A bench cabinet for drying samples has a frame of square aluminium tube. At each of its eight outer corners three tubes meet at right angles, and one part has to join them.

- Tubes: 20 mm square outside, 14 mm square bore, clear for 30 mm from the end. Their axes cross in one point, and each tube ends 10 mm from it.
- The joint may not stand proud of the tubes' outer faces.
- Load: one person may lift the 20 kg cabinet by its top. If only two posts take it, each joint sees 100 N along the post.
- The upper corners lie beside a chamber at 60 °C.
- The line has hand tools and a small press, and no welding.
- The same joint should serve sister cabinets of other heights.
- Four of the eight take a 19 mm square stick-on foot underneath.
- 4,800 a year.

Three tubes must be joined with nothing but a press, so the part is a 20 mm cube with three pegs, each 20 mm long. At 4,800 a year, and with other heights sharing it, a mould pays. I use PA6-GF30.

The pegs are 13.6 mm square, so they enter the 14 mm bore freely. Crush ribs measure 14.7 mm across at the root, 0.7 mm tight, and take up the tolerance of the bore. Their last 3 mm taper more steeply as a lead-in.

The mould opens along one peg and needs no slides. That peg is an X of 2.8 mm webs, and its coring runs on into the cube, leaving walls of about 2 mm and a 3 mm floor. The other two pegs lie in the parting plane and are pocketed from both sides down to a 2 mm web.

A 100 N pull on the X is 100/90 mm² = 1.1 N/mm², so the grip of the ribs is the limit. It needs a pull-out test.

The model, in FreeCAD:

```python
"""Corner connector."""

import math

import FreeCAD as App
import Part
from FreeCAD import Vector

TUBE, WALL = 20, 3  # the tubes' outside and wall
PEG, PEG_SIZE, PEG_WEB, CUBE_WALL = 20, TUBE - 2 * WALL - 0.4, 2.8, 2
RIB_R, RIB_SPAN, RIB_GRIP = 1, 11, 0.7  # crush ribs, 0.7 tight at the root and 0.5 on average
RIB_AT = (TUBE + RIB_GRIP) / 2 - WALL - RIB_R
RECESS, RECESS_H = 13, 1
DRAFT = 0.6
O, X, Y, Z = Vector(0, 0, 0), Vector(1, 0, 0), Vector(0, 1, 0), Vector(0, 0, 1)
SIDES = (-1, 1)


def grid(w, h):
    return [(sx * w / 2, sy * h / 2) for sy in SIDES for sx in SIDES]


def inset(height, taper=DRAFT):
    """How far a drafted wall moves in over a height"""
    return height * math.tan(math.radians(taper))


def rectangle(w, h, z, x=0):
    """Counterclockwise corners of a rectangle centred on (x, 0)"""
    return [Vector(x + sx * w / 2, sy * h / 2, z) for sx, sy in ((-1, -1), (1, -1), (1, 1), (-1, 1))]


def polygon(points):
    return Part.makePolygon(points + points[:1])


def rounded(centres, r):
    """Outline with rounded corners, from the counterclockwise centres of its arcs"""
    edges = []
    for i, c in enumerate(centres):
        before, after = centres[i - 1], centres[(i + 1) % len(centres)]
        n1 = (c - before).cross(Z).normalize()
        n2 = (after - c).cross(Z).normalize()
        middle = (n1 + n2).normalize()
        edges.append(Part.Arc(c + n1 * r, c + middle * r, c + n2 * r).toShape())
        edges.append(Part.LineSegment(c + n2 * r, after + n2 * r).toShape())
    return Part.Wire(edges)


def loft(*wires):
    return Part.makeLoft(list(wires), True, True)


def crush_rib():
    """V-shaped rib along z from a connector's shoulder, with a lead-in"""
    def section(r, z):
        return polygon([Vector(r, 0, z), Vector(0, r, z), Vector(-r, 0, z), Vector(0, -r, z)])

    r1 = RIB_R - math.sqrt(2) * inset(PEG - 4.5)
    r2 = r1 - math.sqrt(2) * inset(3, 8)
    return loft(section(RIB_R, -0.5), section(r1, PEG - 5), section(r2, PEG - 2))


def side_peg():
    """Ribbed peg along x, pocketed from both sides down to a middle web"""
    root, tip = TUBE / 2 - 1, TUBE / 2 + PEG
    h = PEG_SIZE / 2
    d = 2 * inset(h)
    middle = (root + tip) / 2
    half = loft(
        polygon(rectangle(tip - root, PEG_SIZE, 0, middle)),
        polygon(rectangle(tip - root - d, PEG_SIZE - d, h, middle)),
    )
    r = 1.5
    w, l, x = PEG_SIZE - 5 - 2 * r, PEG - 3 - 2 * r, TUBE / 2 + PEG / 2 - 1
    half = half.cut(loft(
        rounded(rectangle(l, w, 1, x), r),
        rounded(rectangle(l, w, 1 + h, x), r + inset(h)),
    ))
    solid = half.Solids[0]
    half = solid.makeChamfer(0.8, [
        e for e in solid.Edges if e.BoundBox.XMin > tip - 0.5 and e.CenterOfMass.z > 0.1
    ])
    peg = half.fuse(half.mirror(O, Z)).removeSplitter()
    rib = crush_rib().rotated(O, Y, 90)
    ribs = [
        rib.translated(Vector(TUBE / 2, y, z))
        for y, z in grid(RIB_SPAN, 2 * RIB_AT) + [(-RIB_AT, 0), (RIB_AT, 0)]
    ]
    return peg.multiFuse(ribs).removeSplitter()


turns = (0, 90)

# Cube, drafted both ways from its middle
end = TUBE - 2 * inset(TUBE / 2)
cube = loft(
    polygon(rectangle(end, end, -TUBE / 2)),
    polygon(rectangle(TUBE, TUBE, 0)),
    polygon(rectangle(end, end, TUBE / 2)),
)

# Upright peg
top = TUBE / 2 + PEG
end = PEG_SIZE - 2 * inset(PEG)
peg = loft(
    polygon(rectangle(PEG_SIZE, PEG_SIZE, TUBE / 2)),
    polygon(rectangle(end, end, top)),
)
peg = peg.makeChamfer(0.8, [e for e in peg.Edges if e.BoundBox.ZMin > top - 0.1])
rib = crush_rib()
ribs = [
    rib.translated(Vector(x, y, TUBE / 2))
    for x, y in grid(RIB_SPAN, 2 * RIB_AT) + grid(2 * RIB_AT, RIB_SPAN)
]
connector = cube.multiFuse([peg] + ribs).removeSplitter()

# Four pockets that leave a diagonal cross
r = 0.7
depth = PEG + TUBE - RECESS_H - 3
near = (PEG_WEB / 2 + r) * math.sqrt(2)
far = TUBE / 2 - CUBE_WALL - r


def pocket_centres(z):
    return [Vector(near, 0, z), Vector(far, near - far, z), Vector(far, far - near, z)]


pocket = loft(
    rounded(pocket_centres(top - depth), r - inset(depth)),
    rounded(pocket_centres(top), r),
)
for turn in (0, 90, 180, 270):
    connector = connector.cut(pocket.rotated(O, Z, turn))

# Recess in the bottom
connector = connector.cut(loft(
    rounded(rectangle(RECESS - 2, RECESS - 2, -TUBE / 2), 1),
    rounded(rectangle(RECESS - 2, RECESS - 2, -TUBE / 2 + RECESS_H), 1 - inset(RECESS_H, 5)),
))

side = side_peg()
connector = connector.multiFuse([side.rotated(O, Z, turn) for turn in turns])

result = connector.removeSplitter()
Part.show(result)
```
